- Clear lower window in the back wall of a winding machine; keeps hands out and wire ends in.
- Opening: 840 mm between two aluminium posts, 468 mm between two rails.
- The posts have slots 12.25 mm deep and 8.2 mm wide at the mouth, without seals.
- The rails' slots hold rubber strips for a 5 mm pane, each with a groove 9 mm deep.
- It is lowered in from above, before the upper rail goes on.
- No load but a push by hand. The workshop's temperature varies with the seasons.
- 100 a year.

Acrylic is clear, tough enough for a hand's push, and cuts cleanly on a laser, so the edges need no further work. The strips ask for 5 mm.

Height follows from the strips: 468 + 2 × 9 = 486 mm, so the pane stands on rubber below and is gripped by it above. The soft strips take up what little it grows that way.

Width is where a choice remains. Acrylic grows more than aluminium, by about 0.000047 per kelvin. At 863 mm wide the pane reaches 11.5 mm into each post and leaves 0.75 mm to each slot's floor. That 1.5 mm is used up only after some 37 K of warming. The deep lap also means that a push in the middle can't spring an edge out.

It stays a plain rectangle, without holes where cracks could start.

The model, in OpenSCAD:

```openscad
// Lower rear pane.

$fn = 96;

HALF = 500; // half the width and half the depth
PROFILE = 40;
SPAN = 2 * (HALF - 2 * PROFILE); // between the posts
SILL_Z = 770;
MID_RAIL_Z = 1278;
PANE_T = 5;

// Its edges reach into the gaskets and the posts' slots, with room to grow.
module rear_pane(high) {
    cube([SPAN + 23, high + 18, PANE_T], center = true);
}

rear_pane(MID_RAIL_Z - SILL_Z - PROFILE);
```
